A robot's torso needs a rear shell that hides its electrics and comes off quickly for service.

- Datums: the floor, the centreline, and the rear face of a column 170 mm wide.
- It meets a front shell 37 mm ahead of that face. The joint's outline is a T: 256 mm wide from 934 to 1,066 mm, flaring to 414 mm at 1,110 mm and up to 1,395 mm, with 22 mm corners.
- Four M4 posts end 35 mm behind the column's face, at x = ±60, heights 985 and 1,090 mm.
- A fixed bracket 34.5 mm behind the face carries a stop button with a 40 mm head at height 1,265 mm, and two buttons with 18 mm rims at x = ±17, height 1,223 mm. All stay in place when the shell comes off.
- The column passes through the underside.
- It carries only itself and a leaning hand.
- 200 a year, indoors, in full view.

A large, shallow, lightly loaded cover at 200 a year suits vacuum forming: one simple mould, and ABS sheet that takes paint. I use a 3 mm wall. The shell is 74.5 mm deep, and its sides lean in 3 degrees from the joint so that it leaves the mould. The rear edge has an 11 mm radius, which also helps the sheet to draw round it.

The inside of the rear wall rests on the four posts, and button screws through 4.5 mm holes hold it. It clears the bracket by 0.5 mm.

The windows are routed to let the buttons through, not to hold them. 42 mm passes the 40 mm stop head, and 22 mm the two 18 mm rims, so the shell pulls straight back with nothing unplugged. A notch 174 mm wide, open toward the joint, lets the underside slide past the column with 2 mm at each side and behind.

The model, in CadQuery:

```python
"""Torso back. z = 0 is the floor and x = 0 the centreline; y points to the rear, and the column's rear face is at y = 97."""

import math
import cadquery as cq

COLUMN_W = 170
COLUMN_D = 150
COLUMN_Y = 22
TORSO_SEAM = 60
SEAM_GAP = 0.5
TORSO_BACK = 135
TORSO_WALL = 3
TORSO_LOW, TORSO_TOP, TORSO_WAIST, TORSO_WIDE = 934, 1395, 128, 207
WING_ROOT, WING_TIP, TORSO_DRAFT = 1066, 1110, 3
TORSO_CORNER = 22
TORSO_EDGE = 11
BACK_POST_X = 60
BACK_POST_Z = (985, 1090)
STOP_Z = 1265
STOP_WINDOW = 42
RELEASE_X = 17
RELEASE_Z = 1223
RELEASE_WINDOW = 22
CLEARANCE = {2.5: 2.9, 3: 3.4, 4: 4.5, 5: 5.5, 6: 6.6, 8: 9}

BACK_POSTS = [(side * BACK_POST_X, z) for side in (1, -1) for z in BACK_POST_Z]


def torso_outline(y, inset):
    """The T of the torso across y; it narrows by the draft away from the seam."""
    less = inset + abs(y - TORSO_SEAM) * math.tan(math.radians(TORSO_DRAFT))
    lift = less * math.tan((math.pi / 2 - math.atan2(WING_TIP - WING_ROOT, TORSO_WIDE - TORSO_WAIST)) / 2)
    right = [(TORSO_WAIST - less, TORSO_LOW + less), (TORSO_WAIST - less, WING_ROOT + lift), (TORSO_WIDE - less, WING_TIP + lift), (TORSO_WIDE - less, TORSO_TOP - less)]
    points = right + [(-x, z) for x, z in reversed(right)]

    def is_armpit(v):
        return abs(v.Center().z - WING_ROOT - lift) < 0.01

    face = cq.Face.makeFromWires(cq.Wire.makePolygon([cq.Vector(x, y, z) for x, z in points], close=True))
    face = face.fillet2D(TORSO_CORNER - inset, [v for v in face.Vertices() if not is_armpit(v)])
    face = face.fillet2D(TORSO_CORNER + inset, [v for v in face.Vertices() if is_armpit(v)])
    return face.outerWire()


def torso_back_body(inset=0.0):
    outlines = [torso_outline(y, inset) for y in (TORSO_SEAM + SEAM_GAP, TORSO_BACK - inset)]
    body = cq.Workplane(obj=cq.Solid.makeLoft(outlines, True))
    return body.faces(">Y").edges().fillet(TORSO_EDGE - inset)


COLUMN_NOTCH = (COLUMN_W + 4, COLUMN_D + 4)
NOTCH_R = 10


def column_notch():
    return (
        cq.Workplane("XY", origin=(0, COLUMN_Y, TORSO_LOW - 5))
        .box(*COLUMN_NOTCH, 30, centered=(True, True, False))
        .edges("|Z")
        .fillet(NOTCH_R)
    )


TORSO_REAR = cq.Plane(origin=(0, TORSO_BACK, 0), xDir=(-1, 0, 0), normal=(0, 1, 0))

shell = (
    torso_back_body()
    .cut(torso_back_body(TORSO_WALL))
    .cut(column_notch())
    .copyWorkplane(cq.Workplane(TORSO_REAR))
    .pushPoints(BACK_POSTS)
    .hole(CLEARANCE[4], TORSO_WALL)
    .pushPoints([(0, STOP_Z)])
    .hole(STOP_WINDOW, TORSO_WALL)
    .pushPoints([(side * RELEASE_X, RELEASE_Z) for side in (1, -1)])
    .hole(RELEASE_WINDOW, TORSO_WALL)
)

result = shell
```
